A relay's mains indicator, an LED and a resistor with bare 0.5 leads, needs a mount on top of the yoke. x is from the middle, y forward, z up from the yoke's top.

- Yoke: 13.4 wide, 1.5 thick. A hook, x ±1.05, y -7.0 to -5.5, stands in it; a spring 3.6 across runs along y at z 3.3, from y -7.6 forward.
- LED: flange 3.8, seat at x -5.7, y -7.5, z 3.45; leads 2.54 apart along x.
- Resistor: its rear lead runs at y -10.75, z 3.5 and laps the LED's behind the spring.
- Long leads: go down at x ±8.3, y -7.5 to the coil terminals.
- Flexible leads pass just in front of y -4.6.
- Cover: inside x ±9.3, y -12.3, z 6.5.

The leads carry 230 V; the yoke must stay insulated. Up to 110 °C, V-0, fitted without tools, 1,000,000 a year.

It has to insulate, locate and clip, so one moulding in white PBT-GF30 V0 does all three at 110 °C. A 1.2 floor lies on the yoke, with a slot round the hook that locates it.

Closed skirts hang 3.2 down beside the yoke. The long leads press into 0.46 grooves in their outer faces, with about 1.3 of plastic between lead and steel. The LED's flange sits 0.35 deep in a 3.76 bore, its leads lie in floor grooves, and a ledge supports the resistor's rear lead. A bay 4.4 wide leaves the spring 0.4 each side.

At the front corners two arms, 0.8 thick and 5 long, snap under the yoke with barbs that overlap it by 0.3. The strain is 1.5 x 0.8 x 0.3 / 4.95² = 1.5%, acceptable for a single fitting. Their tips slant back, away from the flexible leads.

CAD program (CadQuery, mm):

```python
"""Lamp holder. Its floor and skirts are closed wherever a lead passes the yoke."""

import math

import cadquery as cq

BLADE_T = 0.5
NC_Y = 9.75
NO_Y = NC_Y - 4.1
COMMON_Y = NO_Y - 6.3
COIL_Y = COMMON_Y - 6.35
DRAFT = 0.5
TIGHT = 0.04
CLOSE = 0.05
YOKE_T = 1.5
LEG_X = 6.7
HOOK_Y = -5.5
HOOK_W = 2.1
HOLDER_X, HOLDER_REAR, HOLDER_FRONT, HOLDER_T, HOLDER_CHAMFER = 8.5, -11.0, -4.6, 0.8, 1.5
FLOOR_H, WALL_H, CORNER_H, SKIRT_H, CORNER_X, CORNER_Y, BAY_X, BAY_Y = 1.2, 3.8, 6.0, 3.2, 5.8, -9.1, 2.2, -9.3
RECESS_W, RECESS_H, RECESS_END = 3.4, 0.35, HOOK_Y - YOKE_T - 0.15
SKIRT_Y, CLIP_X, CLIP_L, CLIP_ROOT, CLIP_TOP = -6.2, HOLDER_X - 0.8, 1.1, 3.4, 4.4
BARB_X, BARB_Z, CLIP_BEVEL = LEG_X - 0.3, -YOKE_T - CLOSE, 0.6
WIRE_D, WIRE_R, WIRE_X, WIRE_Z = 0.5, 0.5, 8.3, 0.95
WIRE_Y = COIL_Y - (BLADE_T + WIRE_D) / 2
LINK_Z = 3.0
LED_FLANGE = 3.8
LED_PINS = 2.54
LED_AT = cq.Vector(-5.7, WIRE_Y, WIRE_Z + WIRE_R + 2)  # its leads run straight for 2 before they bend
RESISTOR_X = 2.8


def mirrored(half):
    """The corners of a whole outline from those of its right half."""
    return half + [(-u, v) for u, v in reversed(half)]


def span(u0, u1, v0, v1, z0, z1):
    """An upright block, by its edges."""
    return (
        cq.Workplane("XY", origin=(0, 0, z0))
        .center((u0 + u1) / 2, (v0 + v1) / 2)
        .rect(abs(u1 - u0), abs(v1 - v0))
        .extrude(z1 - z0)
    )


def pair(u0, u1, v0, v1, z0, z1):
    """The same on both sides of the middle."""
    return span(u0, u1, v0, v1, z0, z1).mirror("YZ", union=True)


x, y, c, edge = HOLDER_X, HOLDER_REAR, HOLDER_CHAMFER, BARB_X - 0.15
plan = mirrored([(x - c, y), (x, y + c), (x, SKIRT_Y), (edge, SKIRT_Y), (edge, HOLDER_FRONT)])
inner, outer, slot = LED_AT.x + LED_PINS / 2, LED_AT.x - LED_PINS / 2, (WIRE_D - TIGHT) / 2

# floor, located by the yoke's hook
holder = (
    cq.Workplane("XY")
    .polyline(plan)
    .close()
    .extrude(FLOOR_H)
    .cut(span(-HOOK_W / 2 - CLOSE, HOOK_W / 2 + CLOSE, RECESS_END, HOOK_Y + CLOSE, 0, FLOOR_H))
)

# room for the hook's root
holder = holder.cut(span(-RECESS_W / 2, RECESS_W / 2, y, RECESS_END, 0, RECESS_H))

# skirts beside the yoke's leg
skirts = (
    cq.Workplane("XY")
    .center((LEG_X + CLOSE + x) / 2, (y + c + SKIRT_Y) / 2)
    .rect(x - LEG_X - CLOSE, SKIRT_Y - y - c)
    .extrude(-SKIRT_H, taper=DRAFT)
    .mirror("YZ", union=True)
)
holder = holder.union(skirts)

# the LED's block, the front walls, and the bay of the spring
walls = (
    span(-edge, BAY_X + HOLDER_T, BAY_Y - HOLDER_T, HOLDER_FRONT, FLOOR_H, WALL_H)
    .union(span(-x, x, SKIRT_Y - HOLDER_T, SKIRT_Y, FLOOR_H, WALL_H))
    .cut(span(-BAY_X, BAY_X, BAY_Y, 0, FLOOR_H, WALL_H))
    .cut(span(inner - slot, inner + slot, y, WIRE_Y + WIRE_D, FLOOR_H, WALL_H))
)
holder = holder.union(walls)

# a clip hangs from each front corner
holder = holder.union(pair(CLIP_X, x, SKIRT_Y - HOLDER_T, HOLDER_FRONT, CLIP_ROOT, CLIP_TOP))

# its barb lies under the leg
barbs = (
    cq.Workplane("XZ", origin=(0, HOLDER_FRONT, 0))
    .polyline([
        (x, CLIP_ROOT),
        (CLIP_X, CLIP_ROOT),
        (CLIP_X, BARB_Z),
        (BARB_X, BARB_Z),
        (BARB_X, BARB_Z - 0.3),
        (LEG_X + 0.3, -SKIRT_H),
        (x, -SKIRT_H),
    ])
    .close()
    .extrude(CLIP_L)
    .mirror("YZ", union=True)
)
holder = holder.union(barbs)

# its tip slants away from the inner flexible lead
bevel = (
    cq.Workplane("YZ")
    .polyline([(HOLDER_FRONT, BARB_Z), (HOLDER_FRONT - CLIP_BEVEL, -SKIRT_H), (HOLDER_FRONT, -SKIRT_H)])
    .close()
    .extrude(x, both=True)
)
holder = holder.cut(bevel)

# ledge under the resistor's rear lead
holder = holder.union(
    span(RESISTOR_X - 0.8, BAY_X + HOLDER_T, y, BAY_Y - HOLDER_T, FLOOR_H, LINK_Z + WIRE_D / 2)
)

# corner posts; the left one leaves the LED in sight
t = HOLDER_T * math.tan(math.radians(22.5))  # shift of the inner corners along the walls
right_post = (
    cq.Workplane("XY", origin=(0, 0, FLOOR_H))
    .polyline([
        (CORNER_X, y),
        (x - c, y),
        (x, y + c),
        (x, CORNER_Y),
        (x - HOLDER_T, CORNER_Y),
        (x - HOLDER_T, y + c + t),
        (x - c - t, y + HOLDER_T),
        (CORNER_X, y + HOLDER_T),
    ])
    .close()
    .extrude(CORNER_H - FLOOR_H, taper=DRAFT)
)
left_post = (
    cq.Workplane("XY", origin=(0, 0, FLOOR_H))
    .polyline([
        (c - x, y),
        (c - x, y + HOLDER_T + t),
        (HOLDER_T - x, y + c + t),
        (HOLDER_T - x, CORNER_Y),
        (-x, CORNER_Y),
        (-x, y + c),
    ])
    .close()
    .extrude(CORNER_H - FLOOR_H, taper=DRAFT)
)
holder = holder.union(right_post).union(left_post)

holder = holder.cut(
    cq.Workplane("XY", origin=LED_AT.toTuple()).circle((LED_FLANGE - TIGHT) / 2).extrude(WALL_H)
)

# the LED's leads are pressed into grooves of the floor
groove_z = WIRE_Z - WIRE_D / 2
holder = holder.cut(
    span(-x, outer + WIRE_D, WIRE_Y - slot, WIRE_Y + slot, groove_z, groove_z + FLOOR_H)
).cut(
    span(inner - slot, inner + slot, WIRE_Y - 1.3, WIRE_Y + WIRE_D, groove_z, groove_z + FLOOR_H)
)

# and both long leads into grooves of the skirts
holder = holder.cut(pair(WIRE_X - WIRE_D / 2, x, WIRE_Y - slot, WIRE_Y + slot, -SKIRT_H, SKIRT_H))

result = holder
```
